We need a support that anchors a cable bundle just inside a steel connector panel, so that bundle and panel can be wired on the bench and fitted together. Take the panel's inner face as datum.

The bundle is 28 mm across and held by a bought saddle: 10 mm wide, 52 mm over its feet, two M4 screws 42 mm apart, metal 1.2 mm thick. The saddle's middle is 55 mm from the panel. Everything goes in through a window 108 mm wide; at the far end of the support the passage has narrowed to about 83 mm. The seat for the saddle lies 5.5 mm above the window's lower edge.

Allow for a 50 N tug on the bundle in any direction. It sits indoors in a dry box. 300 a year.

A flat tongue does this. It is laser-cut from 3 mm mild steel and welded to the panel by its rear edge, so no bracket or extra screws are needed.

It is 54 mm wide, 1 mm more than the saddle's feet on each side, and passes both window and passage. It runs 63 mm from the panel, which is 3 mm past the saddle's front edge. The two front corners are rounded to 5 mm, since they lead through the window.

The M4 threads are cut straight into the sheet: 3 mm gives four turns, enough for a saddle. A 50 N pull at 55 mm bends the root with 2.75 Nm. Over a section of 54 × 3 mm that is 34 MPa. At 3 mm thick, the underside still clears the window's edge by 2.5 mm. The saddle's M4 × 6 screws stand out 1.8 mm below it, and their tips clear the edge by 0.7 mm; screws 8 mm long would catch on it.

The part in CadQuery (millimetres):

```python
"""Harness tray."""

import cadquery as cq


def flanks(*spots):
    """Each spot and its twin across the x axis."""
    return [(x, side * y) for x, y in spots for side in (1, -1)]


CLAMP_W = 10
CLAMP_FOOT = 21
SHEET_CLAMP_BOLTS = (4, flanks((0, CLAMP_FOOT)))  # size, spots
BOX_REAR = -169
TRAY_W = 54
TRAY_T = 3
TRAY_CLAMP_Y = -114

size, spots = SHEET_CLAMP_BOLTS

# From its saddle, at the origin, back to the panel.
tray = (
    cq.Workplane("XY", origin=(BOX_REAR - TRAY_CLAMP_Y, 0, 0))
    .box(TRAY_CLAMP_Y - BOX_REAR + CLAMP_W - 2, TRAY_W, TRAY_T, centered=(False, True, False))
    .edges("|Z and >X")
    .fillet(5)
    .faces(">Z")
    .workplane(origin=(0, 0, 0))
    .pushPoints(spots)
    .hole(size)
)

result = tray
```
